Design the sliding pad that holds a piston's toothed rack up to its pinion. It sits on the rack's back and runs along the wall of an air cylinder.

- Cylinder: 100 mm bore, anodised aluminium, greased for life.
- Seat on the aluminium rack: a flat 45.5 mm from the bore's axis, on a web about 6.6 mm wide. It has two holes of 4 mm, 6 mm deep and 20 mm apart along the bore.
- The tooth contact wanders along the rack, from 17.8 mm on one side of the holes' midpoint to 17.2 mm on the other.
- Worst load, with the valve jammed open and 8 bar trying to shut it: 2,290 N of tooth separation acts 77.9 mm from the piston's guide band, and 6,280 N of thrust 20 mm off axis. The pad, 62.5 mm from the band, carries (2,290 × 77.9 + 6,280 × 20) / 62.5 = 4.9 kN.
- Stroke 31.4 mm, within 4 s.
- It must stay on the rack during assembly.
- 4,000 a year.

Aluminium must not rub on the aluminium bore, so the pad is acetal, which slides well on a greased anodised wall. At 4,000 a year a small mould is worth having: it forms the curved back and both pegs in one shot, with 2 degrees of draft on the sides.

The back has a radius of 49.95 mm about the bore's axis, which leaves 0.05 mm to the wall and spreads the load over the pad's width. That makes it 4.45 mm thick along the middle.

It is 36 mm long, so that it backs the tooth contact over the whole 35 mm that this wanders. On the narrow web the mean pressure is 4,900 / (36 × 6.6 − 25) = 23 MPa, well below acetal's yield of about 60 MPa. The 12 mm width brings it down to about 12 MPa on the sliding side.

Two 4.1 mm pegs press into the 4 mm holes and hold the pad while the piston is fitted. They are 3 mm long, so they cannot bottom.

CAD program (OpenSCAD, mm):

```openscad
// Guide plate. Lies on z = 0, its back curved to the bore, its pegs pointing down.

$fn = 96;

CYL_D = 100;
BACK_Y = 45.5;
GUIDE_PEGS = [-10, 10];

LENGTH = 36;
WIDTH = 12;
HEIGHT = 6;
CORNER_R = 2;
TAPER = 2;
PEG_D = 4.1;
PEG_LENGTH = 3;
eps = 0.01;

module tapered_block() {
    hull()
        for (x = [-1, 1], y = [-1, 1])
            translate([x * (LENGTH / 2 - CORNER_R), y * (WIDTH / 2 - CORNER_R), 0])
                cylinder(h = HEIGHT, r1 = CORNER_R, r2 = CORNER_R - HEIGHT * tan(TAPER));
}

module bore() {
    translate([-20, 0, -BACK_Y])
        rotate([0, 90, 0])
            cylinder(h = 40, d = CYL_D - 0.1, $fn = 720);
}

union() {
    intersection() {
        tapered_block();
        bore();
    }
    for (x = GUIDE_PEGS)
        translate([x, 0, -PEG_LENGTH])
            cylinder(h = PEG_LENGTH + eps, d = PEG_D);
}
```
